This is the face of a camera head that is carried about by hand indoors. Its origin is the main lens's axis; x to the rear, z up.

Openings are needed for a lens ring with a 21 mm spigot at the origin, side lenses of 6 mm at y = ±42, and two windows 8 mm wide and 1 mm thick at y = ±5, z = 20.5. Lens and windows want a front face at x = -17.

Warm air, 0.25 l/s, leaves a heat sink at z = 30.5, y = ±13, x = 4 to 9, and must go out through the top without mixing back. The neck enters from below, 52 mm wide, with M2 threads facing forward at y = ±22, z = -18. Metal ears with M2 threads lie below the roof at x = -8, y = ±29, covered up to z = 27.5 by tongues of the rear shell.

A rear shell meets this one at x = 9. It has M2 threads inside both flanks at x = 5.5, z = 4.5 and 12, and its sloping top, the seat of a tracker, needs holding at x = 25, y = ±39.5, z = 24. 250 a year, no moulds.

Slots, undercuts and long arms in one piece would need a mould with slides. At this volume I sinter it from PA12, front face up, and paint it. The walls are 2 mm.

The ring's hole is 21.3 mm, for a spigot to be bonded. Each window drops into a 1 mm step round a 6 mm hole, flush with the face. The side lenses look through 7 mm holes.

Twelve slots of 1.3 x 4.5 mm lie over the heat sink. Their 70 mm² pass 0.25 l/s at about 3.6 m/s. A skirt 1.5 mm thick hangs from the roof on three sides of them and keeps most of the warm air out of the head.

Two arms, 4 mm wide, reach back under the corners of the rear shell's slope and end in bosses for M2 inserts. The bosses are open below, so powder falls out. Countersunk M2 screws hold front and flanks; two sunk cap screws go through the roof to the ears.

The model, in CadQuery:

```python
"""Front shell."""

import math
import cadquery as cq

WALL, SKIN = 2, 1.6  # the shell's wall, and how far under the head's top the skirt starts, inside the roof
GAP = 0.3  # between printed pieces that nest
SIDES = (-1, 1)
CLEAR = {2: 2.4, 2.5: 2.9, 3: 3.4, 4: 4.5}
COUNTERBORE = {2: 4.2, 2.5: 5, 3: 6}
SUNK_HEAD = {2: 4.48, 2.5: 5.6, 3: 6.72}
INSERT_D = {2: 3, 2.5: 3.5, 3: 4, 4: 5}
INSERT_L = {2: 3, 2.5: 4, 3: 4, 4: 4}
SPIGOT_HALF = 26
HEAD_FRONT, HEAD_HALF, HEAD_TOP, HEAD_BOTTOM = -17, 55, 35, -23
HEAD_FACE = [(19, HEAD_TOP), (HEAD_HALF, 24), (HEAD_HALF, -11), (31, HEAD_BOTTOM)]
HEAD_TAPER_X, HEAD_TAPER = 14, 40
JOWL_Z, JOWL_LEAN = -8, 35  # below this height the slanted sides lean in
HEAD_EDGE, HEAD_ROUND = 2, 2.5
SEAM_X = 9
SEAT_X, SEAT_Z, SEAT_TILT, SEAT_REAR, REAR_H = 37, 17, 32, 27, 24
SEAT = cq.Location((SEAT_X, 0, SEAT_Z), (0, 1, 0), SEAT_TILT)
VENTS, VENT_PITCH, VENT_W, VENT_L, VENT_X = 12, 2.2, 1.3, 4.5, 5.5
TOP_SCREWS, TOP_SEAT = [(-8, s * 29) for s in SIDES], 29.5
FRONT_SCREWS = [(s * 22, -18) for s in SIDES]  # into the neck
SIDE_SCREWS = [(5.5, z) for z in (4.5, 12)]
SEAT_SCREWS = [(-14, s * 39.5) for s in SIDES]  # u, y on the seat's corners
CORNER_ARM_W, CORNER_ARM_Z, CORNER_BOSS_H = 4, (19.5, 23.5), 5  # they go into these arms of the front shell, whose bosses are open below
RING_SPIGOT = 21
SIDE_LENS_HOLE = 7
SIDE_LENS_Y = 42
WINDOW_Y, WINDOW_Z, WINDOW_D, WINDOW_HOLE, WINDOW_T = 5, 20.5, 8, 6, 1  # one for the depth camera's flash, one for its lens
EAR_Z = 25.5
BROW_Z = 31
CHANNELS, CHANNEL_W, FIN_W = 10, 1.5, 1  # the heat sink's channels and fins, which set the skirt's width
SINK_HALF = (CHANNELS * (CHANNEL_W + FIN_W) + FIN_W) / 2
SKIRT_T = 1.5  # keeps the warm air under the vents


def span(xs, ys, zs):
    """A box between three pairs of coordinates."""
    size = [max(p) - min(p) for p in (xs, ys, zs)]
    return cq.Workplane("XY").box(*size, centered=False).translate((min(xs), min(ys), min(zs)))


def beyond(at, way, inset=0):
    """All that lies past the plane at a point, or past inset under it, looking along way."""
    return cq.Workplane(cq.Plane(origin=at, normal=way)).workplane(offset=-inset).rect(400, 400).extrude(200)


def on_seat(u, y, n):
    """A point u down the tracker's seat and n above it."""
    return (SEAT * cq.Location((u, y, n))).toTuple()[0]


def head_form(inset=0):
    """An eight-sided front that tapers to the rear, under the slope of the tracker's seat."""
    rear_top, rear_bottom = on_seat(SEAT_REAR, 0, 0), on_seat(SEAT_REAR, 0, -REAR_H)
    far = on_seat(-3.5 * SEAT_REAR, 0, 0)
    low = 2 * HEAD_BOTTOM - rear_bottom[2]
    face = (
        cq.Workplane("YZ", origin=(HEAD_FRONT + inset, 0, 0))
        .polyline(HEAD_FACE[::-1] + [(-y, z) for y, z in HEAD_FACE])
        .close()
    )
    profile = (
        cq.Workplane("XZ")
        .polyline([
            (far[0], low),
            (2 * SEAM_X - rear_bottom[0] + 2, low),
            (rear_bottom[0], rear_bottom[2]),
            (rear_top[0], rear_top[2]),
            (far[0], far[2]),
        ])
        .close()
    )
    if inset:
        face = face.offset2D(-inset, "intersection")
        profile = profile.offset2D(-inset, "intersection")
    head = face.extrude(100).intersect(profile.extrude(2 * HEAD_HALF, both=True))

    slant = math.radians(HEAD_TAPER)
    lean = math.tan(math.radians(JOWL_LEAN))
    for s in SIDES:
        out = (math.sin(slant), s * math.cos(slant))
        head = head.cut(beyond((HEAD_TAPER_X, s * HEAD_HALF, 0), (*out, 0), inset))
        head = head.cut(beyond((HEAD_TAPER_X, s * HEAD_HALF, JOWL_Z), (*out, -lean), inset))
    if not inset:
        head = head.edges("not <X").fillet(HEAD_ROUND)
    return head.faces("<X").edges().chamfer(HEAD_EDGE - 0.6 * inset)


# the arms reach under the seat's corners
arm_reach = on_seat(SEAT_SCREWS[0][0], 0, -WALL)[0]
arm_plane = cq.Workplane("XY", origin=(0, 0, CORNER_ARM_Z[0])).pushPoints([(0, y) for _, y in SEAT_SCREWS])
boss_plane = cq.Workplane(cq.Plane(SEAT)).workplane(offset=-WALL)
arms = (
    arm_plane.box(arm_reach, CORNER_ARM_W, CORNER_ARM_Z[1] - CORNER_ARM_Z[0], centered=(False, True, False), combine=False)
    .intersect(head_form(WALL + GAP))
    .union(arm_plane.box(SEAM_X, CORNER_ARM_W, HEAD_TOP - CORNER_ARM_Z[0], centered=(False, True, False), combine=False))
    .union(boss_plane.pushPoints(SEAT_SCREWS).circle(3).extrude(-CORNER_BOSS_H))
    .copyWorkplane(boss_plane)
    .pushPoints(SEAT_SCREWS)
    .cboreHole(CLEAR[2], INSERT_D[2], INSERT_L[2], CORNER_BOSS_H)
    .intersect(head_form(WALL / 2))
)

vent_front = VENT_X - VENT_L / 2
skirt = span(
    (vent_front - SKIRT_T, SEAM_X), (-SINK_HALF - SKIRT_T, SINK_HALF + SKIRT_T), (BROW_Z + GAP, HEAD_TOP - SKIN)
).cut(span((vent_front, SEAM_X), (-SINK_HALF, SINK_HALF), (BROW_Z, HEAD_TOP)))

shell = (
    head_form()
    .cut(head_form(WALL))
    .cut(beyond((SEAM_X, 0, 0), (1, 0, 0)))
    .union(arms)
    .union(skirt)
    .union(cq.Workplane("XY", origin=(0, 0, EAR_Z + WALL)).pushPoints(TOP_SCREWS).circle(3.6).extrude(3))
    .cut(span((HEAD_FRONT + WALL, SEAM_X), (-SPIGOT_HALF - GAP, SPIGOT_HALF + GAP), (HEAD_BOTTOM, HEAD_BOTTOM + 2 * WALL)))
)

lens_holes = (
    cq.Workplane("YZ", origin=(HEAD_FRONT, 0, 0))
    .circle(RING_SPIGOT / 2 + GAP / 2)
    .pushPoints([(s * SIDE_LENS_Y, 0) for s in SIDES])
    .circle(SIDE_LENS_HOLE / 2)
    .extrude(WALL)
)
vents = (
    cq.Workplane("XY", origin=(VENT_X, 0, HEAD_TOP))
    .rarray(1, VENT_PITCH, 1, VENTS)
    .rect(VENT_L, VENT_W)
    .extrude(-WALL - 1)
)
front = cq.Workplane("ZY", origin=(HEAD_FRONT, 0, 0))  # looks out, with z as its x
shell = (
    shell.cut(lens_holes)
    .cut(vents)
    .copyWorkplane(front)
    .pushPoints([(WINDOW_Z, s * WINDOW_Y) for s in SIDES])
    .cboreHole(WINDOW_HOLE, WINDOW_D + GAP, WINDOW_T, WALL)
    .copyWorkplane(cq.Workplane("XY", origin=(0, 0, HEAD_TOP)))
    .pushPoints(TOP_SCREWS)
    .cboreHole(CLEAR[2], COUNTERBORE[2] + 2 * GAP, HEAD_TOP - TOP_SEAT, HEAD_TOP - EAR_Z)
    .copyWorkplane(front)
    .pushPoints([(z, y) for y, z in FRONT_SCREWS])
    .cskHole(CLEAR[2], SUNK_HEAD[2], 90, WALL)
)
for s in SIDES:
    side = cq.Workplane(cq.Plane(origin=(0, s * HEAD_HALF, 0), xDir=(-s, 0, 0), normal=(0, s, 0)))
    shell = (
        shell.copyWorkplane(side)
        .pushPoints([(-s * x, z) for x, z in SIDE_SCREWS])
        .cskHole(CLEAR[2], SUNK_HEAD[2], 90, WALL)
    )

result = shell
```
